- Raises a belt tensioner to the upper of two belt levels in a pipetting head.
- Datum: the top of an 8 mm aluminium plate. The tensioner's foot, 10 mm across, must sit 9 mm above it.
- One M3 x 25 screw passes through tensioner and spacer into the plate, and clamps all three.
- The belt pulls the roller sideways with up to about 100 N, roughly 6 mm above the foot's underside.
- The tensioner's hole is 1.5 mm off its middle. The tensioner is turned about the screw to set the belt, and must not tilt when clamped.
- Dry, inside a cover.
- 40 a year.

The sideways pull tries to tip the stack about the spacer's edge: 100 N x 15 mm = 1,500 N mm at the plate. An M3 screw of class 8.8, tightened to 1.2 N m, holds with about 2,000 N. The spacer's edge starts to lift at 2,000 N x (10² + 3.4²) / (8 x 10) mm = 2,790 N mm, so the joint stays shut. With only 1,000 N it would lift at 1,390 N mm, so the screw needs its full torque. A 6 mm sleeve would leave 1,980 N mm and would carry much less of the tensioner's foot. Hence 10 mm outside, the same as the foot, which overhangs by 1.5 mm on one side.

The bore is 3.4 mm, clearance for the screw. The length is 9 mm, the step between the belts. Both ends are faced in the lathe, because a slant would tilt the roller and walk the belt against its flange.

6061 bar is enough: 2,000 N on 69 mm² is 29 MPa. It is turned, drilled through and anodised.

The part in FreeCAD (millimetres):

```python
"""Tensioner spacer."""

import FreeCAD as App
import Part
from FreeCAD import Vector

CLEARANCE = {2.5: 2.9, 3: 3.4, 4: 4.5, 5: 5.5, 6: 6.6, 8: 9, 12: 13.5}
BUFFER_L = 20
PISTON_STROKE = 32
EJECT_STROKE = 6
HEAD_PLATE_T = 8
CAPTURE_Z = (HEAD_PLATE_T + EJECT_STROKE, HEAD_PLATE_T + EJECT_STROKE + 4)
PISTON_PLATE_Z = (CAPTURE_Z[1], CAPTURE_Z[1] + 12)
BEARING_PLATE_Z = PISTON_PLATE_Z[1] + PISTON_STROKE + BUFFER_L
HEAD_TOP = BEARING_PLATE_Z + HEAD_PLATE_T
PISTON_BELTS = (HEAD_TOP + 2, HEAD_TOP + 11)


def make_sleeve(d, bore, length):
    return Part.makeCylinder(d / 2, length).cut(Part.makeCylinder(bore / 2, length))


result = make_sleeve(10, CLEARANCE[3], PISTON_BELTS[1] - PISTON_BELTS[0])
Part.show(result)
```
